- Carries the motor bridge of a small robot car, and the terminals that pupils wire to.
- Datum: board centre; the car's nose is towards -y.
- Deck below: four M3 screws on a 37 mm square, with nuts on top of the board, 6.35 mm across corners.
- Bridge chip: 15 legs in two rows, 1.27 mm apart in x and alternating 4.58 and 9.66 mm ahead of its back. Legs are 0.7 x 0.5 mm.
- Its heat sink, 23 mm wide, stands behind it on two 1 mm solder pins, 20.6 mm apart and 1 mm behind the chip's back.
- Terminals, 5 mm pitch, 1 mm pins: one 3-pole for supply, two 2-pole for motors. Wires enter 4 mm ahead of the pins.
- A 6-way control header and a 2-way link, 2.54 mm pitch, 0.64 mm square pins.
- 20 N may knock the sink's top.
- 1,000 a year, dry indoor use.

Connections should be reached from the edges, so the chip and sink go at the rear, the supply terminal and control header at the front, and one motor terminal at each side. The side terminals' pins stand 17.5 mm out and their housings reach 4 mm further, which sets the width at 43 mm. The board is square.

At the front, terminal and header share the space between two nuts. Each stays 3.3 mm from the screw's centre, and the nut's corners reach 3.18 mm, so they just pass.

The board is 1.6 mm FR4, etched and drilled. Holes are 1 mm for the chip's legs and the header pins, whose diagonal is 0.9 mm, and 1.3 mm for the terminals and the sink's pins. Two spare pin holes stand ahead of the header's ends. The four mounting holes are 3.2 mm.

The model, in FreeCAD:

```python
"""Driver board."""

import FreeCAD as App
import Part
from FreeCAD import Vector

SIDES = (-1, 1)
GRID = 2.54  # pitch of the header pins
M3_CLEAR = 3.2
BOARD_T = 1.6
DRIVER = 43
DRIVER_HOLES = 37
SINK_Y = 15
SINK_BASE = 2
SINK_PINS = [(s * 10.3, SINK_BASE / 2) for s in SIDES]
CHIP_ROWS = (9.66, 4.58)  # odd and even legs, ahead of the tab's back
CHIP_LEGS = [((k - 7) * GRID / 2, -CHIP_ROWS[k % 2]) for k in range(15)]
TERMINAL_PITCH = 5
SUPPLY_TERMINAL, MOTOR_TERMINAL, CONTROL_HEADER, TERMINAL_HOLE = (-7.7, -16), (17.5, -6), (7.6, -17), 1.3  # the front nuts' corners pass both
CONTROL_WAYS, LINK_AT = 6, (-9.7, -9.4)
SPARE_PINS = [(CONTROL_HEADER[0] + s * (CONTROL_WAYS - 1) * GRID / 2, CONTROL_HEADER[1] - GRID) for s in SIDES]
DRIVER_MOUNTS = [(a * DRIVER_HOLES / 2, b * DRIVER_HOLES / 2) for a in SIDES for b in SIDES]
PIN_HOLE = 1


def mirrored(places):
    """Each place, and its twin across the middle."""
    return [(s * x, y) for x, y in places for s in SIDES]


def row(count, pitch=GRID):
    """Even places about zero."""
    return [(k - (count - 1) / 2) * pitch for k in range(count)]


def drills(places, diameter):
    """A cylinder through the board at each place."""
    return [Part.makeCylinder(diameter / 2, BOARD_T + 2, Vector(x, y, -1)) for x, y in places]


board = Part.makeBox(DRIVER, DRIVER, BOARD_T, Vector(-DRIVER / 2, -DRIVER / 2, 0))
holes = drills(DRIVER_MOUNTS, M3_CLEAR)
holes += drills([(x, SINK_Y + y) for x, y in CHIP_LEGS]
                + [(CONTROL_HEADER[0] + x, CONTROL_HEADER[1]) for x in row(CONTROL_WAYS)]
                + SPARE_PINS
                + [(LINK_AT[0] + x, LINK_AT[1]) for x in row(2)], PIN_HOLE)
holes += drills([(SUPPLY_TERMINAL[0] + x, SUPPLY_TERMINAL[1]) for x in row(3, TERMINAL_PITCH)]
                + mirrored([(MOTOR_TERMINAL[0], MOTOR_TERMINAL[1] + y) for y in row(2, TERMINAL_PITCH)]), TERMINAL_HOLE)
holes += drills([(x, SINK_Y + y) for x, y in SINK_PINS], TERMINAL_HOLE)

result = board.cut(holes)
Part.show(result)
```
